The feet of a small walking robot are bare metal tubes and would slide on a hard floor. Each needs a shoe that grips.
- Tube: 12.7 mm outside, 1.2 mm wall, 38.1 mm long, square at the lower end.
- A screw head, 4.6 mm across, stands 2.8 mm proud of the tube's side, 5 mm below the upper end. It is already in place when the shoe goes on from below.
- The whole tube may be covered. The tip may lie up to 10 mm below the tube's end.
- The foot meets the floor at up to about 35° from upright, in any direction, and carries 12.4 N.
- The shoe must not walk off in use, but a student replaces it by hand.
- Dusty indoor floors; 1,200 a year.

Grip and a hold without fasteners both point to rubber, and 1,200 a year justifies a simple two-part mould, parted at the mouth.

The bore is 12.4 mm, so the cap is stretched 0.3 mm over the tube and holds along almost all of its 38.1 mm. The wall is 1.4 mm. The tube's end rests on a moulded shoulder of about 37 mm², where 12.4 N presses with only 0.33 MPa, so it won't punch through. Below it a 4 mm hollow leaves 2.9 mm of rubber at the tip.

The tip is nearly a half ball, 15.2 mm across, so the contact stays much the same as the leg leans.

The screw's head gets a blister, 5 mm wide inside and reaching 9.4 mm from the axis. It is open to the mouth, so the cap slides past the head. Outside it tapers away toward the tip, which lets the cap leave the cavity by the mouth.

The blister's wall is 1.5 mm at its middle, because its outside is round and its inside square. A wall of 0.9 mm there would leave only 0.3 mm at the two outer corners inside, where it would tear as a student pulls the cap on or off. With 1.5 mm, the corners keep 0.9 mm, and the blister stands out to 10.9 mm from the axis.

The part in FreeCAD (millimetres):

```python
"""Foot cap. Mouth on z = 0, tip toward +z; the tube ends on a shoulder inside."""

import math

import FreeCAD as App
import Part
from FreeCAD import Vector

LEAD_IN = 0.5
TUBE_D, TUBE_WALL, TUBE_L = 12.7, 1.2, 38.1
CROSS_HOLE_AT = 5                           # from the tube's upper end
CAP_D, CAP_BORE, CAP_L, CAP_HOLLOW = 15.2, 12.4, 45, 4
BLISTER_W, BLISTER_OUT, BLISTER_WALL = 5, 9.4, 1.5     # the wall at its middle; 0.9 is left at the inside's corners


def rounded_polygon(corners):
    """A face through corners (x, z, radius)."""
    points = [Vector(x, 0, z) for x, z, _ in corners]
    bends = []
    for i, (x, z, radius) in enumerate(corners):
        p = points[i]
        if radius:
            u = (points[i - 1] - p).normalize()
            v = (points[(i + 1) % len(points)] - p).normalize()
            half = u.getAngle(v) / 2
            setback = radius / math.tan(half)
            middle = p + (u + v).normalize() * (radius / math.sin(half) - radius)
            bends.append((p + u * setback, middle, p + v * setback))
        else:
            bends.append((p, p, p))
    edges = []
    for i, (start, middle, end) in enumerate(bends):
        if corners[i][2]:
            edges.append(Part.Arc(start, middle, end).toShape())
        edges.append(Part.LineSegment(end, bends[(i + 1) % len(bends)][0]).toShape())
    return Part.Face(Part.Wire(edges))


radius, hollow = CAP_D / 2, TUBE_D / 2 - TUBE_WALL
axis = Vector(0, 0, 1)
blister_top = CROSS_HOLE_AT + BLISTER_W / 2

cap = rounded_polygon([(0, 0, 0), (radius, 0, 0), (radius, CAP_L, radius - 1), (0, CAP_L, 0)])
cap = cap.revolve(Vector(0, 0, 0), axis, 360)

blister_x = BLISTER_OUT - BLISTER_W / 2 - 1
blister_r = BLISTER_W / 2 + 1 + BLISTER_WALL
cap = cap.fuse(Part.makeCylinder(blister_r, blister_top, Vector(blister_x, 0, 0))).removeSplitter()
cap = cap.fuse(Part.makeCone(blister_r, 1, 2 * BLISTER_W, Vector(blister_x, 0, blister_top))).removeSplitter()

bore = rounded_polygon([(0, 0, 0), (CAP_BORE / 2 + LEAD_IN, 0, 0), (CAP_BORE / 2, LEAD_IN, 0), (CAP_BORE / 2, TUBE_L, 0),
                        (hollow, TUBE_L, 0), (hollow, TUBE_L + CAP_HOLLOW, CAP_HOLLOW - 0.5), (0, TUBE_L + CAP_HOLLOW, 0)])
cap = cap.cut(bore.revolve(Vector(0, 0, 0), axis, 360))

slot = Part.makeBox(BLISTER_OUT, BLISTER_W, blister_top, Vector(0, -BLISTER_W / 2, 0))
slot = slot.makeFillet(0.5, [e for e in slot.Edges if e.BoundBox.ZLength > blister_top / 2])
cap = cap.cut(slot).removeSplitter()

result = cap
Part.show(result)
```
